- Job: floor of a cage that an air cylinder lifts 15 mm. 120 a year.
- Datum: cylinder axis, top face; millimetres.
- Standing on it, with M6 threads in their ends: 20 mm posts at (±70, -70), 10 mm guide rods at (±70, 80).
- Under it: a 38 mm rod coupling on the axis, with three M3 screws on a 14 mm radius.
- On it: a vacuum block with M3 threads at (-8, 7) and (3, 7); a connector post, M4 thread, at (-56, 36.5); M3 cable clips at (-25.5, 83), (6.5, 83), (31.5, 54), (-32.5, 47), (-33, 60.6).
- Under it: a cable post, M4 thread, at (-48, 54).
- Through it: four 13 mm holes for keys, at (-65, -24), (-65, 65), (23, -24), (23, 65).
- Cables 6, 4.4 and 2.6 mm thick pass down near (-63, 51), with plugs already on.
- Load: 362 N on the axis if the cage jams.
- Room: x ±95, y -95 to 100.

Everything bolts to one flat plate, so I mill it from 6 mm 6061 and anodise it. It measures 165 x 172 mm, which leaves at least 10 mm from each column's centre to the edge.

If the cage jams, the plate bends between posts and rods. Taken as a beam over 150 mm, the moment is 362 x 150 / 4 = 13,600 N mm, and 165 mm of 6 mm plate sees about 14 MPa. Thickness is set by the screws instead: an M6 countersink is 3.1 mm deep and leaves 2.9 mm under the head. The coupling's M3 threads are blind, 5.1 mm deep.

The cables arrive with plugs on, so a closed hole would have to pass the plugs. An open notch 11 mm wide, running 27 mm in from the edge, lets them be laid in sideways. The cable post's screw is sunk from above; those of columns, block and connector post are sunk from below. Four 13 mm holes also go through.

The model, in build123d:

```python
"""Cage plate. Its origin is on the cylinder's axis, in the underside; the top face, the brief's datum, is at z = 6."""

import math
from build123d import *

CLEAR = {2: 2.4, 3: 3.4, 4: 4.5, 5: 5.5, 6: 6.6}
COUNTERSINK = {3: 6.5, 4: 8.96, 5: 10.8, 6: 12.8}  # the highest head does not stand proud
COLUMN_X, POST_Y, GUIDE_Y = 70, -70, 80
POSTS = [(s * COLUMN_X, POST_Y) for s in (-1, 1)]
GUIDES = [(s * COLUMN_X, GUIDE_Y) for s in (-1, 1)]
SLAB, SLAB_TAPPED = 6, 5.1  # blind M3
CAGE_X, CAGE_Y, CAGE_Z = (-85, 80), (-82, 90), 106
CAGE_TOP = CAGE_Z + SLAB
KEY_HOLE, KEY_HOLES = 13, [(x, y) for x in (-65, 23) for y in (-24, 65)]
NOTCH_X, NOTCH_Y, NOTCH_WIDTH = -58, 51, 11
CUP_SCREW_R = 14
VACUUM_BLOCK_X = (-13, 8)
VACUUM_BLOCK_SCREWS = [(-8, 7), (3, 7)]
CAGE_STALK = (-56, 36.5)
ELBOW_UP = 5.5
SWITCH_CABLE_D = 2.6
HOSE_D = 4
MOTOR_SLEEVE_D = 4.4
CLIP_STRAP = 1
CLIP_EAR = 5
MOUNT_SADDLE = (4, 11)
CLIP_POST_AT = (-48, 54)
CAGE_MOUNTS = {"first home mount": (SWITCH_CABLE_D, 24, 54, 180), "second home mount": (SWITCH_CABLE_D, -40, 47, 180),  # the cable, the saddle, and the way from screw to saddle
               "motor mount": (MOTOR_SLEEVE_D, -40, 58, 200)}  # they hold the cables down on the plate
HOSE_CLIPS, HOSE_CLIP_Y = {"grip": VACUUM_BLOCK_X[0] - ELBOW_UP, "sense": VACUUM_BLOCK_X[1] + ELBOW_UP}, 83  # they hold the vacuum hoses down on the plate
DOWN = (Align.CENTER, Align.CENTER, Align.MAX)


def ring(radius, count, start=0):
    """Points evenly round a circle."""
    return [polar(radius, start + 360 * k / count) for k in range(count)]


def polar(radius, angle):
    return radius * math.cos(math.radians(angle)), radius * math.sin(math.radians(angle))


def top(z):
    return Plane.XY.offset(z)


def under(z=0):
    return Plane((0, 0, z), x_dir=(1, 0, 0), z_dir=(0, 0, -1))


def flipped(points):
    """Plan points as an underside has them."""
    return [(x, -y) for x, y in points]


def holes(face, points, d, depth):
    with Locations(*[face.location * Pos(*p) for p in points]):
        Cylinder(d / 2, depth, align=DOWN, mode=Mode.SUBTRACT)


def countersunk(face, points, size, depth):
    holes(face, points, CLEAR[size], depth)
    with Locations(*[face.location * Pos(*p) for p in points]):
        Cone(size / 2, COUNTERSINK[size] / 2, (COUNTERSINK[size] - size) / 2, align=DOWN, mode=Mode.SUBTRACT)


def oblong(xs, ys, radius=0, z=0):
    """A rectangle between two x and two y."""
    with BuildSketch(top(z)) as sketch:
        with Locations((sum(xs) / 2, sum(ys) / 2)):
            Rectangle(xs[1] - xs[0], ys[1] - ys[0])
        if radius:
            fillet(sketch.vertices(), radius)
    return sketch.sketch


CUP_SCREWS = ring(CUP_SCREW_R, 3, 90)


def clip_axis(d):
    """Where a cable runs through its clip, from the clip's screw."""
    return -d / 2 - CLIP_EAR, 0, d / 2 + CLIP_STRAP


def clip_at(face, d, x, y, angle):
    """The place of a clip that holds its cable over that point of a face."""
    return face * Pos(x, y) * Rot(Z=angle) * Pos(X=-clip_axis(d)[0])


def mount_at(face, x, y, angle):
    """The place of a tie mount whose saddle lies over that point of a face."""
    return face * Pos(x, y) * Rot(Z=angle) * Pos(X=-sum(MOUNT_SADDLE) / 2)


def hose_clip(name):
    return clip_at(Pos(Z=CAGE_TOP), HOSE_D, HOSE_CLIPS[name], HOSE_CLIP_Y, 180)


CAGE_MOUNT_PLACES = {name: mount_at(Pos(Z=CAGE_TOP), *place) for name, (_, *place) in CAGE_MOUNTS.items()}
CAGE_CLIP_SCREWS = [tuple(place.position)[:2] for place in (*map(hose_clip, HOSE_CLIPS), *CAGE_MOUNT_PLACES.values())]

with BuildPart() as plate:
    extrude(oblong(CAGE_X, CAGE_Y), SLAB)
    with BuildSketch():  # the harness goes down through this notch
        SlotCenterPoint((CAGE_X[0], NOTCH_Y), (NOTCH_X - NOTCH_WIDTH / 2, NOTCH_Y), NOTCH_WIDTH)
    extrude(amount=SLAB, mode=Mode.SUBTRACT)
    holes(top(SLAB), KEY_HOLES, KEY_HOLE, SLAB)
    holes(top(SLAB), CAGE_CLIP_SCREWS, 3, SLAB)
    countersunk(top(SLAB), [CLIP_POST_AT], 4, SLAB)
    holes(under(), flipped(CUP_SCREWS), 3, SLAB_TAPPED)
    countersunk(under(), flipped(POSTS + GUIDES), 6, SLAB)
    countersunk(under(), flipped([CAGE_STALK]), 4, SLAB)
    countersunk(under(), flipped(VACUUM_BLOCK_SCREWS), 3, SLAB)

result = plate.part
```
